Please design the guide for the pull rod of a spring balancer. The rod is hard chromed, 49.92 mm in diameter, and slides 196 mm at each swing of a robot's arm.

Datum is the outer face of the balancer's iron end plate, machined flat to 98 mm diameter. The plate has a 65 mm bore, 25 mm long from that face, then a 66 mm one to 41 mm depth. Further in there is free space 130 mm across, to 200 mm depth. Outside, the rod's end fitting comes within 17 mm of the datum face.

Friction and weight put about 300 N sideways on the rod, up to 300 mm outside the datum. The guide must also hold a 50 × 58 × 4 mm wiper ring and be greased from outside through an M6 nipple. Dusty factory air; 800 a year.

A side load far outside the plate tips the rod, so length matters more than area. The plate's own 25 mm would be a poor guide. I let the bush run on into the free space, 85 mm behind the face, which gives 89 mm of bearing bore. The end reactions are then about 1.0 and 1.3 kN, which is little for greased bronze on chrome.

Phosphor bronze is turned from tube, so little metal is lost in the bore. The shank is 0.08 mm oversize for the press. The bore is made 50.08 mm, because the press closes it again within the plate.

A flange of 90 mm stops the bush on the face. It is 15 mm thick and leaves 2 mm to the rod's fitting. Within that thickness lie the wiper's seat at the mouth and, behind it, a grease chamber of 53 mm diameter. The nipple's hole runs in from the flange's rim and meets the chamber, so fresh grease reaches the rod just behind the wiper.

CAD program (build123d, mm):

```python
"""Rod guide."""

from math import acos, atan2, cos, pi, sin
from types import SimpleNamespace as Sizes
from typing import NamedTuple
from build123d import *

PX = (1, 0, 0)
PY = (0, 1, 0)
NY = (0, -1, 0)
PZ = (0, 0, 1)
ORIGIN = (0, 0, 0)


class Bore(NamedTuple):
    """A round cut that goes depth into the face at `at`, and clears `over` above it; `way` points out of the face."""
    name: str
    at: tuple
    way: tuple
    d: float
    depth: float = 0
    over: float = 12
    lead: float = 0  # lead-in chamfer: the bore is a fit, H7
    boss: float = 0  # a spigot left standing in the middle


class Flat(NamedTuple):
    """A rectangular face, milled from `over` above it."""
    name: str
    at: tuple
    way: tuple
    length: float
    width: float
    over: float = 12
    r: float = 10


class Holes(NamedTuple):
    """Drilled holes; `tap` is the length of thread, `sink` a counterbore's diameter and its depth below the spots."""
    name: str
    spots: list
    way: tuple
    d: float
    depth: float
    tap: float = 0
    sink: tuple = ()
    pitch: float = 0
    ream: bool = False


def on(at, way=PZ, spin=0):
    """The plane at a point, facing one way, and turned by spin about it."""
    normal = Vector(way).normalized()
    across = Vector(PY if abs(normal.X) > 0.99 else PX)
    across = (across - normal * across.dot(normal)).rotate(Axis(ORIGIN, normal), spin)
    return Plane(at, x_dir=across, z_dir=normal)


STOCK = 3
TIGHT = 0.08
COARSE = {4: 0.7, 5: 0.8, 6: 1, 8: 1.25, 10: 1.5, 12: 1.75, 16: 2}  # ISO 261 pitches
GREASE_NIPPLE_D = 6  # thread, major diameter


def nipple_hole(spot, way, depth, sink=()):
    return Holes("grease nipple", [spot], way, GREASE_NIPPLE_D, depth, tap=8 + (sink[1] if sink else 0), sink=sink)


WIPER = (50, 58, 4)
END_PLATE = Sizes(thick=35, spigot=6, recess=256, depth=10, guide=65)
ROD = Sizes(d=50, thread=30, pitch=2, from_=-140, to=327, front=34, rear=44, relief=4, root=27, end=26, nose=15, tail=18, flats=22)
GUIDE = Sizes(flange=90, thick=15, length=100, chamber=53, chamber_from=4)


def arcs(corners):
    """A polygon's corners (u, v, radius), anticlockwise, as the circles (u, v, signed radius) that round them."""
    points, circles = [Vector(c[0], c[1]) for c in corners], []
    for k, corner in enumerate(corners):
        r = corner[2] if len(corner) > 2 else 0
        back, on_ = (points[k - 1] - points[k]).normalized(), (points[(k + 1) % len(points)] - points[k]).normalized()
        centre = points[k] + (back + on_).normalized() * (r / sin(acos(back.dot(on_)) / 2)) if r else points[k]
        circles.append((centre.X, centre.Y, r if on_.cross(back).Z > 0 else -r))
    return circles


def oblong(u0, u1, v0, v1, r=8):
    return arcs([(u0, v0, r), (u1, v0, r), (u1, v1, r), (u0, v1, r)])


def centred(length, width, r, u=0, v=0):
    return oblong(u - length / 2, u + length / 2, v - width / 2, v + width / 2, r)


def outline(circles, inset=0):
    """The face inside a taut line laid anticlockwise round circles (u, v, radius); a negative radius is a hollow."""
    circles = [(Vector(u, v), r - inset if r else 0) for u, v, r in circles]
    if len(circles) == 1:
        return Face(Wire.make_circle(circles[0][1], Plane(circles[0][0])))
    normals = []
    for (a, ra), (b, rb) in zip(circles, circles[1:] + circles[:1]):
        normals.append(atan2((b - a).Y, (b - a).X) - acos((ra - rb) / (b - a).length))
    point = lambda k, angle: circles[k % len(circles)][0] + Vector(cos(angle), sin(angle)) * circles[k % len(circles)][1]
    edges = []
    for k, (_, r) in enumerate(circles):
        start, end = normals[k - 1], normals[k]
        turn = (end - start) % (2 * pi) if r > 0 else -((start - end) % (2 * pi))
        if r:
            edges.append(Edge.make_three_point_arc(point(k, start), point(k, start + turn / 2), point(k, end)))
        edges.append(Edge.make_line(point(k, end), point(k + 1, end)))
    return Face(Wire(edges))


def turned(profile, at=ORIGIN, way=PZ, mode=Mode.ADD):
    """Revolves a profile of (radius, height, corner radius) about an axis."""
    circles = arcs(profile)
    return revolve(on(at, way) * (Plane.XZ * outline(circles)), Axis(at, way), mode=mode)


def stepped(*steps, bore=0):
    """The profile of a shaft or ring from its steps (diameter, from, to), with a plain or stepped bore."""
    inner = bore if isinstance(bore, list) else [(bore, steps[0][1], steps[-1][2])]
    return [(d / 2, z) for d, *ends in steps for z in ends] + [(d / 2, z) for d, *ends in inner for z in ends][::-1]


def eased(profile, size=0.5):
    """The same profile with a lead-in chamfer on the corners of both end faces."""
    ends, out = (min(z for _, z in profile), max(z for _, z in profile)), []
    for k, (r, z) in enumerate(profile):
        sides = [Vector(profile[(k + step) % len(profile)]) - Vector(r, z) for step in (-1, 1)]
        if r and z in ends and min(side.length for side in sides) > 2.2 * size:
            out += [(r + size * side.normalized().X, z + size * side.normalized().Y) for side in sides]
        else:
            out.append((r, z))
    return out


def cutters(cut):
    """The solids that a machining feature takes away."""
    if isinstance(cut, Flat):
        return [Solid.extrude(on(cut.at, cut.way) * outline(centred(cut.length, cut.width, cut.r)), Vector(cut.way) * cut.over)]
    r = cut.d / 2
    if isinstance(cut, Bore):
        side = [(r, -cut.depth), (r, -cut.lead), (r + cut.lead, 0), (r, 0), (r, cut.over)] if cut.lead else [(r, -cut.depth), (r, cut.over)]
        inner, spots = cut.boss / 2, [cut.at]
    else:
        top, inner, spots = -cut.sink[1] if cut.sink else STOCK + 1, 0, cut.spots
        core = r - (cut.pitch or COARSE[cut.d]) / 2 if cut.tap else r
        side = [(core, -cut.depth), (core, -cut.tap), (r, -cut.tap), (r, top)] if 0 < cut.tap < cut.depth else [(r, -cut.depth), (r, top)]
        side += [(cut.sink[0] / 2, top), (cut.sink[0] / 2, 26)] if cut.sink else []
    tool = Solid.revolve(Plane.XZ * outline(arcs([(inner, side[0][1]), *side, (inner, side[-1][1])])), 360, Axis.Z)
    return [on(spot, cut.way) * tool for spot in spots]


def machine(cuts):
    """Cuts faces, bores and holes into the part being built."""
    add([tool for cut in cuts for tool in cutters(cut)], mode=Mode.SUBTRACT)


GUIDE_PROFILE = eased(stepped((END_PLATE.guide + TIGHT, GUIDE.thick - GUIDE.length, 0), (GUIDE.flange, 0, GUIDE.thick), bore=[
    (ROD.d + TIGHT, GUIDE.thick - GUIDE.length, GUIDE.chamber_from), (GUIDE.chamber, GUIDE.chamber_from, GUIDE.thick - WIPER[2]), (WIPER[1], GUIDE.thick - WIPER[2], GUIDE.thick)]))
GUIDE_CUTS = [nipple_hole((0, -GUIDE.flange / 2, GUIDE.thick / 2), NY, 21)]

with BuildPart() as guide:
    turned(GUIDE_PROFILE)
    machine(GUIDE_CUTS)

result = guide.part
```
